Behind this wall stand resistor banks that give off 2.25 kW without pause. It closes the lower rear of an outdoor cabinet, lets cooling air in, and comes off when a bank must be taken out.

Heights are above ground, sides as seen from outside.

- The frame is 1142 mm wide and may be 3 mm out of true. Its underside is at 165 mm, and a base rail blocks the back of the wall up to 215 mm.
- M6 screws at 177, 358, 539, 720, 901 and 1082 mm. At the right they enter the rear face of the post, 17 mm from its corner. At the left they enter the post's side face, 17 mm from the corner, through the side wall's 2 mm edge.
- The upper wall begins at 1112 mm, 6 mm off the frame. Rain must not pass the joint.
- An earth stud at 240 mm, 422 mm left of centre, with a nut 16 mm across flats.
- At least 0.02 m² of air inlet; no 12.5 mm ball or spray may enter.
- 120 a year.

This wall needs many identical vents and a weatherproof corner. I make it from 2 mm stainless 304, which needs no paint at the cut edges, on a turret punch and then a press brake.

One louvre tool makes all 80 vents, in eight columns and ten rows. Each opens downward with a 5 mm mouth, so rain runs over it and the ball stays out. The lowest row lies against the base rail. The other 72 give about 72 x 345 mm² = 0.025 m².

Only the left end is folded, 42 mm deep, over the side wall's edge, so one row of screws holds both sheets. The right end stays flat and has slots of 12 x 7 mm, which let an M6 screw move 3 mm either way. With a fold at both ends, the panel would fit only a perfect frame.

The sheet runs from 142 to 1125 mm. It covers the frame's lower edge and reaches 13 mm up behind the upper wall. A 24 mm hole clears the earth stud's nut, so the stud's contact doesn't depend on the panel.

CAD program (CadQuery, mm):

```python
"""Lower rear panel."""

import cadquery as cq

FRAME_Y = 571
ANGLE = 50
PAD_T = 10
CASTOR_H = 155
T = 2
BEND_R = 2
BASE_Z = CASTOR_H + PAD_T
LOWER = (142, 1125)  # bottom and top edges of the band
LAP, SCREW_IN, SCREW_HOLE = 42, 17, 7
SCREW_SLOT = (12, SCREW_HOLE)
LOWER_SCREWS = [177 + 181 * i for i in range(6)]
LOUVRE_L, LOUVRE_W, LOUVRE_H = 78, 17, 7
FRONT_COLUMNS = [134 * (i - 3.5) for i in range(8)]
LOWER_ROWS = [185 + 98 * i for i in range(10)]
EARTHING_Y, EARTHING_Z = 422, BASE_Z + 1.5 * ANGLE  # the frame's M10 earth stud
EARTHING_HOLE = 24  # the panel passes over the stud's nut


def grid(us, vs):
    return [(u, v) for u in us for v in vs]


SCREW_Y = FRAME_Y - SCREW_IN
LEFT, RIGHT = -FRAME_Y - 2 * T, FRAME_Y - T

# x runs along the wall, y is the height above the floor, z points outward from the inner face
sheet = (
    cq.Workplane("XZ", origin=(0, LOWER[1], 0))
    .moveTo(RIGHT, T)
    .lineTo(LEFT + BEND_R + T, T)
    .tangentArcPoint((-BEND_R - T, -BEND_R - T))
    .lineTo(LEFT, T - LAP)
    .lineTo(LEFT + T, T - LAP)
    .lineTo(LEFT + T, -BEND_R)
    .tangentArcPoint((BEND_R, BEND_R))
    .lineTo(RIGHT, 0)
    .close()
    .extrude(LOWER[1] - LOWER[0])
)

slots = cq.Workplane("XY").pushPoints(grid([SCREW_Y], LOWER_SCREWS)).slot2D(*SCREW_SLOT).extrude(T)
earthing = cq.Workplane("XY").center(-EARTHING_Y, EARTHING_Z).circle(EARTHING_HOLE / 2).extrude(T)
lap_holes = (
    cq.Workplane("YZ", origin=(LEFT, 0, 0))
    .pushPoints(grid(LOWER_SCREWS, [-SCREW_IN]))
    .circle(SCREW_HOLE / 2)
    .extrude(2 * T)
)
sheet = sheet.cut(slots).cut(earthing).cut(lap_holes)

# open downward
hood = (
    cq.Workplane("YZ")
    .polyline([(-LOUVRE_W / 2, 0), (LOUVRE_W / 2, 0), (-LOUVRE_W / 2, LOUVRE_H)])
    .close()
    .extrude(LOUVRE_L, both=True)
    .intersect(
        cq.Workplane("XZ")
        .polyline([
            (-LOUVRE_L / 2, 0),
            (LOUVRE_L / 2, 0),
            (LOUVRE_L / 2 - LOUVRE_H, LOUVRE_H),
            (-LOUVRE_L / 2 + LOUVRE_H, LOUVRE_H),
        ])
        .close()
        .extrude(LOUVRE_W, both=True)
    )
)
louvres = (
    cq.Workplane("XY")
    .pushPoints(grid(FRONT_COLUMNS, LOWER_ROWS))
    .eachpoint(lambda loc: hood.val().moved(loc))
)

result = sheet.union(louvres.translate((0, 0, T))).cut(louvres)
```
